A resolver's stator is turned by hand to set a motor's zero and must then stay exactly there; three of these parts hold it. The resolver weighs 50 g and passes on almost no torque. Measured from the wall it sits in, its rim is 36.97 mm across and its top lies at 1.5, with a 34 mm body above; M2.5 threads in the wall lie 21.4 mm from the axis, 120° apart, and the chamber's side is at 26 mm. Each year 6,000 are used, in dry air inside the motor.

The clamp has to press on the rim and never on the wall alone. A round one works in any position, so nobody has to line it up while holding the resolver at zero, and it can be turned complete from bright bar. Free-cutting steel suits that, with zinc plating against rust.

The disc is 8.5 mm across and 1.5 thick. Centred on its screw, it laps the rim by 1.3 mm, and is 0.15 clear of the resolver's body and 0.35 clear of the chamber's side.

Under it is a heel 5.4 across and 1.3 high. The rim stands 1.5 above the wall, so the disc touches the rim while the heel is still 0.2 short. As the screw tightens, the heel then limits how far the clamp can tilt. It clears the rim's edge by 0.2, so the resolver turns freely until the screws are tight. The hole is 2.9 mm for an M2.5 screw.

The model, in CadQuery:

```python
"""Resolver clamp. Its disc bears on the resolver's rim before its heel reaches the wall. Origin: the middle of the disc's underside, 1.5 above the wall."""

import cadquery as cq

M25_CLEAR = 2.9
CLAMP_D, CLAMP_T, CLAMP_HEEL_D, CLAMP_HEEL = 8.5, 1.5, 5.4, 1.3

clamp = (
    cq.Workplane("XY")
    .circle(CLAMP_D / 2)
    .circle(M25_CLEAR / 2)
    .extrude(CLAMP_T)
    .union(
        cq.Workplane("XY")
        .circle(CLAMP_HEEL_D / 2)
        .circle(M25_CLEAR / 2)
        .extrude(-CLAMP_HEEL)
    )
)

result = clamp
```
